- The piece links a hollow reducer's turning output to a robot's forearm tube, and keeps the two concentric and clocked.
- Datum: the reducer's output face, on the roll axis.
- Reducer: face Ø86, centring boss Ø56 × 3, twelve M3 clearance holes on Ø79 (first at 15°), one Ø3 pin hole on the same circle at 0°.
- Tube: its end face lies 9 mm from the datum, with a Ø66 centring bore 5 deep, twelve M3 threads and a Ø3 pin hole in line with the reducer's.
- A Ø48 flange on the reducer must stay free inside.
- Each locating pin needs a 4 mm pressed length.
- Load: 74 N m of torque and about 120 N m of bending.
- Splashed coolant outside. 300 a year.

Both neighbours are round and need centring on each other, so this is a turned ring. Bore and spigot are finished in one chucking, which makes them concentric without a second set-up. It is cut from 6061-T6 tube, drilled, and painted outside the fits.

The Ø56 bore sits on the reducer's boss and clears the Ø48 flange. A spigot, 0.03 mm under Ø66 and 3 mm high, enters the tube. Its wall is 5 mm.

The body is 9 mm thick to fill the gap. That also lets one Ø3 through hole take two pins end to end, 4 mm pressed from each face.

Twelve 3.4 mm holes let long M3 screws clamp all three pieces. The 74 N m is 1.9 kN on the Ø79 circle, or 156 N a screw, so friction at 0.15 needs only about 1 kN of clamping from each. The outside is Ø94, which covers the Ø86 reducer.

CAD program (FreeCAD, mm):

```python
"""Roll ring."""

import math
import FreeCAD as App
import Part
from FreeCAD import Vector

LEAD = 0.5  # lead-in chamfer of seats and spigots
SLIP = 0.03
CLEAR = {3: 3.4, 4: 4.5, 5: 5.5, 6: 6.6, 8: 9, 10: 11}
RING_R, RING_X = 47, (88, 97)
BOSS = 56
COUNT, PCD, SCREW, START = 12, 79, 3, 15
DOWEL_ANGLE = 0
FINE_DOWEL = 3
NECK_BORE = 66


def polar(r, angle):
    return r * math.cos(math.radians(angle)), r * math.sin(math.radians(angle))


def ring(count, pcd, start=0):
    return [polar(pcd / 2, start + k * 360 / count) for k in range(count)]


def corners(points):
    """Points (r, z), with each (r, z, c) opened into a chamfer of c."""
    out = []
    for k, point in enumerate(points):
        if len(point) == 2:
            out.append(point)
            continue
        r, z, c = point
        for other in (points[k - 1], points[(k + 1) % len(points)]):
            share = c / math.hypot(other[0] - r, other[1] - z)
            out.append((r + (other[0] - r) * share, z + (other[1] - z) * share))
    return out


def half_section(points):
    outline = [Vector(r, 0, z) for r, z in corners(points)]
    return Part.Face(Part.makePolygon(outline + outline[:1]))


def drill(spots, d, depth):
    return [Part.makeCylinder(d / 2, depth, Vector(x, y, 0)) for x, y in spots]


RING_THICK = RING_X[1] - RING_X[0]
ROLL_RING = [(BOSS / 2, RING_THICK + 3, LEAD), (BOSS / 2, 0, LEAD), (RING_R, 0, LEAD), (RING_R, RING_THICK, 0.8), ((NECK_BORE - SLIP) / 2, RING_THICK),
             ((NECK_BORE - SLIP) / 2, RING_THICK + 3, LEAD)]


def make_roll_ring():
    """A turned piece with a circle of screw holes, and a dowel hole."""
    piece = half_section(ROLL_RING).revolve(Vector(0, 0, 0), Vector(0, 0, 1), 360)
    holes = drill(ring(COUNT, PCD, START), CLEAR[SCREW], RING_THICK)
    holes += drill([polar(PCD / 2, DOWEL_ANGLE)], FINE_DOWEL, RING_THICK)
    return piece.cut(holes)


result = make_roll_ring()
Part.show(result)
```
